I need the sheet for a servo motor's stator pack, 70 mm long. All sizes are from the motor axis.

Outside, the pack is shrunk into an aluminium housing with a 75 mm bore (-0.03/0) and must stay tight at 100 °C. Two 4 mm pins come in from the top, one behind the other, and end at radius 36; they back up the fit at 9.4 N m. Inside runs an eight-pole rotor, 42 mm across, at up to 5,500 rpm, with about 0.9 T in the gap.

The winding is twelve tooth coils, each of 72 turns of 0.45 mm wire, laid by a needle 1.3 mm thick that works through the slot mouths. An insulator sits on each tooth's end, located by a 1.4 mm peg on the tooth's middle line at radius 34.3.

Yearly need: 840,000 sheets.

The field alternates at 367 Hz, so I take 0.5 mm silicon steel, M400-50A, with a bonding varnish that bakes the sheets into one pack. At this number a progressive die is the obvious way.

The outside is 75.09. Aluminium outgrows steel by about 0.07 at 100 °C, which leaves 0.02 of grip. The 43 bore gives a running gap of 0.5.

Each tooth gathers 11.3 mm of bore. At 6.8 wide it carries 0.9 x 11.3 / 6.8 = 1.5 T. Half of that flux turns each way into the yoke, 5.05 deep behind the slots' flat floors, at 1.0 T. Wider teeth would take room from the copper.

The slot mouth is 2.4, which leaves the needle 0.55 to the steel on each side. The 1.5 peg holes stand on the teeth's middle lines, where the flux parts, so they cost little. One notch, 4.1 wide with its floor at 35.8, takes both pins.

CAD program (build123d, mm):

```python
"""Stator lamination. The strip bears a bonding varnish: the sheets are stacked on a mandrel and baked into one pack."""

import math
from build123d import *

SHRINK = 0.09
DOWEL_D = 4
SLOTS, STATOR_D, STATOR_BORE = 12, 75, 43
SHEET_T = 0.5
TOOTH_W, TOOTH_TIP, YOKE, SLOT_MOUTH, SLOT_R = 6.8, 22.6, 32.5, 2.4, 0.8  # the yoke begins at the slots' flat floors
PEG_D, PEG_R = 1.5, 34.3
NOTCH_W, NOTCH_R = DOWEL_D + 0.1, 35.8
CUT = Mode.SUBTRACT


def tan(degrees):
    return math.tan(math.radians(degrees))


def polar(radius, degrees):
    return radius * math.cos(math.radians(degrees)), radius * math.sin(math.radians(degrees))


def turn(point, degrees):
    """The point (x, y) or (x, y, radius), turned about the origin."""
    c, s = polar(1, degrees)
    return (point[0] * c - point[1] * s, point[0] * s + point[1] * c, *point[2:])


def corner_arcs(points):
    """For each corner (x, y) or (x, y, radius) of a closed outline: where its arc starts, its middle and its end."""
    arcs = []
    for before, point, after in zip([points[-1], *points], points, [*points[1:], points[0]]):
        at, radius = Vector(point[:2]), point[2] if len(point) > 2 else 0
        if not radius:
            arcs.append((at, at, at))
            continue
        back, on = (Vector(before[:2]) - at).normalized(), (Vector(after[:2]) - at).normalized()
        half = math.radians(back.get_angle(on)) / 2
        reach = radius / math.tan(half)
        arcs.append((at + back * reach, at + (back + on).normalized() * (radius / math.sin(half) - radius), at + on * reach))
    return arcs


def profile(points, plane=Plane.XY):
    """A closed sketch through corners (x, y) or (x, y, radius)."""
    arcs = corner_arcs(points)
    edges = []
    for (start, middle, end), (onward, _, _) in zip(arcs, [*arcs[1:], arcs[0]]):
        if start != end:
            edges.append(Edge.make_three_point_arc(start, middle, end))
        if end != onward:
            edges.append(Edge.make_line(end, onward))
    with BuildSketch(plane) as sketch:
        add(Face(Wire(edges)))
    return sketch.sketch


def rectangle(width, length, radius, at=(0, 0)):
    """The corners of a rounded rectangle."""
    return [(at[0] + sx * width / 2, at[1] + sy * length / 2, radius) for sx, sy in ((1, -1), (1, 1), (-1, 1), (-1, -1))]


HALF_SLOT = 180 / SLOTS


def tip_width(gap):
    """Half the width of a tooth's tip, where it stands `gap` from the slot's middle."""
    return TOOTH_TIP * tan(HALF_SLOT) - gap / polar(1, HALF_SLOT)[0]


def tooth_root(gap):
    """The corner of a tooth's flank and the slot's floor, `gap` clear of both; the tooth points along x."""
    flank = TOOTH_W / 2 + gap
    return (YOKE - gap) / polar(1, HALF_SLOT)[0] - flank * tan(HALF_SLOT), flank


def slot_corners():
    """A slot about the x axis; its mouth runs into the bore."""
    side = [turn(p, -HALF_SLOT) for p in ((TOOTH_TIP, tip_width(SLOT_MOUTH / 2), 0.3), (TOOTH_TIP, TOOTH_W / 2, SLOT_R), (*tooth_root(0), SLOT_R))]
    side.insert(0, (STATOR_BORE / 2 - 2, -SLOT_MOUTH / 2, 0.3))
    return [*side, *[(x, -y, r) for x, y, r in side[::-1]]]


NOTCH_CORNERS = rectangle(NOTCH_W, 4, 0.3, (0, NOTCH_R + 2))

with BuildPart() as sheet:
    with BuildSketch():
        Circle((STATOR_D + SHRINK) / 2)
        Circle(STATOR_BORE / 2, mode=CUT)
        with PolarLocations(0, SLOTS, start_angle=HALF_SLOT):
            add(profile(slot_corners()), mode=CUT)
        with PolarLocations(PEG_R, SLOTS):
            Circle(PEG_D / 2, mode=CUT)
        add(profile(NOTCH_CORNERS), mode=CUT)
    extrude(amount=SHEET_T)

result = sheet.part
```
